A gantry's vertical ram, a steel tube with a 5 mm wall, slides on two profile rails. This part gives the second rail a true seat on the rough tube.

- The tube's face is 200 mm wide, with corners of 10 mm radius.
- The rail is 23 mm wide and 1,780 mm long. It runs 75 mm from the face's centre line, and its seat must lie 12 mm above the face, level with the other rail's.
- Its M6 screws stand every 60 mm, the first 20 mm from the end, and reach 7 mm below the seat.
- The other rail is located by pins. This one is set parallel to it with a gauge.
- Each guide block, 84 mm long, presses or pulls with up to 3.5 kN.
- One per machine, twelve a year.

A 5 mm tube wall is neither flat enough for a rail nor thick enough for a 7 mm thread. A flat bar of S235 welded along it solves both. It is sawn to 1,780 mm, then stress-relieved, milled, ground and tapped once it is on the ram, because welding would spoil a seat finished beforehand.

The bar is 30 mm wide, so it covers 60 to 90 mm from the centre line and ends exactly where the tube's corner begins to curve. The rail keeps 3.5 mm of seat on each side.

Finished thickness is 12 mm, with thirty M6 holes. A block is 84 mm long and the screws stand 60 mm apart, so it often has only one beneath it. That screw may take nearly the whole pull of 3.5 kN: 3,500 / 20 = 175 MPa, where one of grade 8.8 yields at 640 MPa.

There are no holes for locating pins. A second fixed edge would fight the first rail, and this one has to follow it.

The model, in CadQuery:

```python
"""Z rail pad. It has no datum pins: its rail is set parallel to the other."""

import cadquery as cq


def row(length, pitch, y=0):
    """As many points at this pitch as a bar of this length takes, centred on it."""
    count = int((length - 30) // pitch) + 1
    return [((k - (count - 1) / 2) * pitch, y) for k in range(count)]


GUIDE_25 = dict(w=23, h=22, pitch=60, screw=6, seat=13, high=36, wide=70, long=84, body=58, flange=14, holes=(45, 57), tap=8)
PAD_T = 12
Z_RAIL_L = 1780
Z_PAD_W = 30

length = Z_RAIL_L
width = Z_PAD_W
thickness = PAD_T
guide = GUIDE_25

result = (
    cq.Workplane("XY")
    .box(length, width, thickness, centered=(True, True, False))
    .faces(">Z")
    .workplane(origin=(0, 0, thickness))
    .pushPoints(row(length, guide["pitch"]))
    .hole(guide["screw"])
)
```
